A drone's folding arm is locked by a lever whose notch, 6 mm in radius and 29.8 mm wide, hooks over a fixed post and draws a clamp shut. This part is the post: an M6 x 40 screw holds it against the joint's flat face, square to that face. The clamp needs about 1.25 mm of draw, but machining tolerances shift that by several tenths either way, so the fitter must be able to set it once until the lever shuts with 80 N, and then fix it. The lever pulls sideways with about 1 kN, outdoors in wet fertiliser dust; 2,000 posts are needed a year.

Setting the draw without shims calls for an eccentric. The hole lies 1 mm off the centre of a 12 mm sleeve, so turning it on its screw moves the catch over a range of 2 mm, enough for 1.25 mm and the tolerances on both sides. Tightening the screw clamps it at any angle.

The sleeve is 30 mm long, so the whole notch bears on it and the screw's head stays clear of the lever. With 1 kN at half its length, bending is 15 N m / 143 mm³ = 105 MPa. The screw's clamping force of about 8 kN on 84 mm² adds 95 MPa, so the foot sees 200 MPa, half the yield of cold-drawn 316 stainless, about 400 MPa. The thinnest wall is 1.95 mm.

I saw it from ground bar, whose surface is already good enough for the lever to slide on, face both ends square to a length of 30 mm, because a sawn end would tilt the post, and drill the 6.1 mm hole in an offset jig. Stainless needs no coating that the lever would wear off. The bar is cold-drawn 316: free-cutting 303 is as strong and drills faster, but its sulphur lets it pit in wet fertiliser, and the lever would then drag.

CAD program (FreeCAD, mm):

```python
"""Catch sleeve. About its screw. It is fitted with its throw toward the lever's pivot, turned downward from there until the greased latch shuts with 80 N, and then clamped."""

import FreeCAD as App
import Part
from FreeCAD import Vector

Z = Vector(0, 0, 1)
JAW_SEAT = 30
CATCH_D = 12  # ground bar, cold-drawn 316 stainless
CATCH_THROW = 1

sleeve = Part.makeCylinder(CATCH_D / 2, JAW_SEAT, Vector(CATCH_THROW, 0, 0), Z)
bore = Part.makeCylinder(6.1 / 2, JAW_SEAT, Vector(0, 0, 0), Z)

result = sleeve.cut(bore)
Part.show(result)
```
